This housing joins a servo's adapter flange to the end of a steel rail and holds the fixed bearings of a ball screw. Datum: rail end face x = 0 (bracket toward -x), centreline y = 0, rail base z = 0.

- Rail: M3 threads 7 deep at y ±22, z 4 and 12.5; 3 mm dowels at y ±17, z 4, standing out 5. The nut centres the housing before tightening, so the dowels only guide.
- Bearings: outer rings 17 mm, x -13 to -1, axis z 15.5. A retainer clamps them with 3.2 kN through M2.5 screws at y ±10, 5 above and below the axis.
- Turning parts: 8.8 mm collar; locknut 14 mm across, to x -24; coupling 22 mm across, x -54 to -28, its screw reached from above.
- Flange at x -60: 24 mm spigot, four M3 on 33 mm at 45°.
- Cover: two M3, 25 apart, at x -4.5, z 35.
- Thrust 1,360 N either way.
- Room: 50 wide, z 0 to 37.
- 1,500 a year, dry workshop.

Bearing seat and rail face must be square to each other, so both are cut in one set-up. The bracket is milled from 6061-T6 block and painted with its seats masked.

The 17 mm seat is 13 deep and ends in a wall 1.5 thick. A recess keeps that wall off the inner ring. Clamping and thrust shear it with (3,200 + 1,360) / (π x 17 x 1.5) = 57 MPa, which the alloy carries.

The 24 mm pilot bore runs on as a trough, 1 mm clear of the coupling. A web 28 wide ties both ends together below, with 3 mm left under the trough. The 34 x 33 top window gives access to the coupling.

Side windows let the four M3 x 16 screws in. They seat 11.5 from the rail, so 4.5 mm engages. A key reaches them through 3.5 mm holes in the motor plate. Dowel holes are 3.2 mm, which leaves the nut free to centre the housing.

The model, in build123d:

```python
"""Motor bracket."""

import math
from build123d import *

PITCH = {2: 0.4, 2.5: 0.45, 3: 0.5, 4: 0.7}
CLEARANCE = {2: 2.2, 2.5: 2.7, 3: 3.4, 4: 4.5}
DRILL_POINT = 140
LEAD_IN = 0.3
EDGE = 0.4
END_Y = 22
END_Z = (4, 12.5)
END_M = 3
END_HOLES = [(side * END_Y, z) for side in (1, -1) for z in END_Z]
DOWEL_Y = 17
DOWEL_Z = 4
DOWEL_HOLES = [(DOWEL_Y, DOWEL_Z), (-DOWEL_Y, DOWEL_Z)]
DOWEL_HOLE_L, DOWEL_SEAT_D = 5.4, 3.2  # the dowels guide each housing on, and leave it room to be centred by the nut
AXIS_Z = 15.5
FIXED_OD = 17
FIXED_SEAT_L = 13
LIP_D, LIP_RECESS_D, LIP_RECESS_L = 9.4, 14, 0.4  # bracket and retainer bear on the outer rings only, and close in round the collars
RETAINER_M = 2.5
RETAINER_DEPTH = 6.5
RETAINER_HOLES = [(y, z) for y in (-10, 10) for z in (-5, 5)]  # from the axis
HOUSING_W, HOUSING_Z, COVER_Z = 49.6, 0.5, 35
BRACKET_L, BRACKET_TOP, STEP_L = 60, 37, 10
MOTOR_PLATE_T, BEARING_WALL_T, SEAT_WALL_T = 11.5, 14.5, 11.5
WINDOW_X, WINDOW_W, WINDOW_R = (MOTOR_PLATE_T - BRACKET_L, -BEARING_WALL_T), 33, 2
SIDE_TOP, SIDE_END_X, NOTCH_TOP, SIDE_R = 25.5, -19, 19.5, 2
SIDE_WINDOW = [(WINDOW_X[0], 0), (-SEAT_WALL_T, 0), (-SEAT_WALL_T, NOTCH_TOP), (SIDE_END_X, NOTCH_TOP), (SIDE_END_X, SIDE_TOP), (WINDOW_X[0], SIDE_TOP)]
WEB_W, WEB_TOP = 28, 5.5
FLUTE_R, FLUTE_DEPTH, FLUTE_L = 2, 0.3, 2  # run-outs beside the screw seats
PILOT_D, MOTOR_PCD, MOTOR_M, MOTOR_DEPTH = 24, 33, 3, 6  # face for the motor's adapter flange, not for the motor itself: 24 H8, 4 x M3 on 33
KEY_HOLE_D = 3.5  # a hexagon key reaches the bracket screws through these
COVER_X, COVER_SPAN, COVER_M, COVER_DEPTH = (-4.5, 205.5), 25, 3, 6  # for an optional cover
DOWN = (Align.CENTER, Align.CENTER, Align.MAX)


def across(x, way=1):
    """The plane across the rail at x that looks along way. Its x and y are the product's y (times way) and z."""
    return Plane((x, 0, 0), x_dir=(0, way, 0), z_dir=(way, 0, 0))


def on_axis(x, way=1):
    """The plane across the screw at x that looks along way, with its x pointing down."""
    return Plane((x, 0, AXIS_Z), x_dir=(0, 0, -1), z_dir=(way, 0, 0))


def drill_depth(m, depth):
    return depth + 1.5 * PITCH[m] + 0.05


def blind_hole(d, depth, mouth=0.0, opened=None):
    """Cutter for a drilled hole below z = 0, with the drill's point and a chamfered mouth. opened: diameter and depth of its tapped or reamed part."""
    top = opened[0] / 2 if opened else d / 2
    upper = [(top + mouth, 0), (top, -mouth)] if mouth else [(top, 0)]
    step = [(top, -opened[1]), (d / 2, -opened[1])] if opened else []
    point = d / 2 / math.tan(math.radians(DRILL_POINT / 2))
    with BuildPart() as hole:
        with BuildSketch(Plane.XZ):
            Polygon((0, 0), *upper, *step, (d / 2, -depth), (0, -depth - point), align=None)
        revolve(axis=Axis.Z)
    return hole.part


def tapped_hole(m, depth, mouth=0.0):
    return blind_hole(m - PITCH[m], drill_depth(m, depth), mouth, (m, depth))


def dowel_seat():
    return blind_hole(DOWEL_SEAT_D, DOWEL_HOLE_L, LEAD_IN)


def lead_in(d, size=LEAD_IN):
    """Cutter for the chamfer at the mouth of a bore below z = 0."""
    with BuildPart() as cone:
        Cone(d / 2 - size, d / 2 + size, 2 * size, align=DOWN)
    return cone.part


def flute():
    """Cutter for a round-ended run-out that comes from -x."""
    with BuildPart() as cutter:
        with BuildSketch():
            with Locations((-FLUTE_L, 0)):
                SlotCenterToCenter(2 * FLUTE_L, 2 * FLUTE_R)
            split(bisect_by=Plane.XZ)
        revolve(axis=Axis.X)
    return cutter.part


with BuildPart() as bracket:
    with Locations((0, 0, HOUSING_Z)):
        Box(BRACKET_L, HOUSING_W, BRACKET_TOP - HOUSING_Z, align=(Align.MAX, Align.CENTER, Align.MIN))
    with Locations((0, 0, COVER_Z)):
        Box(STEP_L, HOUSING_W, BRACKET_TOP - COVER_Z, align=(Align.MAX, Align.CENTER, Align.MIN), mode=Mode.SUBTRACT)
    chamfer(bracket.faces().filter_by(Axis.Y).edges().filter_by_position(Axis.Z, COVER_Z, BRACKET_TOP), EDGE)
    # coupling window, from the top down to the web
    with BuildSketch(Plane.XY.offset(WEB_TOP)):
        with Locations((sum(WINDOW_X) / 2, 0)):
            RectangleRounded(WINDOW_X[1] - WINDOW_X[0], WINDOW_W, WINDOW_R)
    extrude(amount=BRACKET_TOP, mode=Mode.SUBTRACT)
    chamfer(bracket.faces().sort_by(Axis.Z)[-1].inner_wires()[0].edges(), EDGE)
    # side windows with the notch for the screw heads, in as far as the web
    with BuildSketch(Plane.XZ.offset(WEB_W / 2)) as side:
        Polygon(*SIDE_WINDOW, align=None)
        fillet(side.vertices().filter_by_position(Axis.Y, NOTCH_TOP, SIDE_TOP), SIDE_R)
    near = extrude(amount=HOUSING_W, mode=Mode.SUBTRACT)
    mirror(near, Plane.XZ, mode=Mode.SUBTRACT)
    with Locations(*[(FLUTE_L - SEAT_WALL_T, math.copysign(HOUSING_W / 2 + FLUTE_R - FLUTE_DEPTH, y), z) for y, z in END_HOLES]):
        add(flute(), mode=Mode.SUBTRACT)
    # motor face; the pilot bore runs on along the web, so that a coupling of up to 22 turns free
    with Locations(on_axis(-BRACKET_L, -1)):
        Cylinder(PILOT_D / 2, BRACKET_L - BEARING_WALL_T, align=DOWN, mode=Mode.SUBTRACT)
        add(lead_in(PILOT_D), mode=Mode.SUBTRACT)
        with PolarLocations(MOTOR_PCD / 2, 4, 45):
            add(tapped_hole(MOTOR_M, MOTOR_DEPTH, LEAD_IN), mode=Mode.SUBTRACT)
    with Locations(across(-BRACKET_L, -1)):
        with Locations(*END_HOLES):
            Cylinder(KEY_HOLE_D / 2, MOTOR_PLATE_T, align=DOWN, mode=Mode.SUBTRACT)
    # rail face: bearing seat, retainer, screws and dowels
    with Locations(on_axis(0)):
        Cylinder(FIXED_OD / 2, FIXED_SEAT_L, align=DOWN, mode=Mode.SUBTRACT)
        Cylinder(LIP_RECESS_D / 2, FIXED_SEAT_L + LIP_RECESS_L, align=DOWN, mode=Mode.SUBTRACT)
        Cylinder(LIP_D / 2, BEARING_WALL_T, align=DOWN, mode=Mode.SUBTRACT)
        add(lead_in(FIXED_OD), mode=Mode.SUBTRACT)
    with Locations(across(0)):
        with Locations(*[(y, AXIS_Z + z) for y, z in RETAINER_HOLES]):
            add(tapped_hole(RETAINER_M, RETAINER_DEPTH), mode=Mode.SUBTRACT)
        with Locations(*END_HOLES):
            Cylinder(CLEARANCE[END_M] / 2, SEAT_WALL_T, align=DOWN, mode=Mode.SUBTRACT)
        with Locations(*DOWEL_HOLES):
            add(dowel_seat(), mode=Mode.SUBTRACT)
    with Locations(*[(COVER_X[0], way * COVER_SPAN / 2, COVER_Z) for way in (1, -1)]):
        add(tapped_hole(COVER_M, COVER_DEPTH, EDGE), mode=Mode.SUBTRACT)

result = bracket.part
```
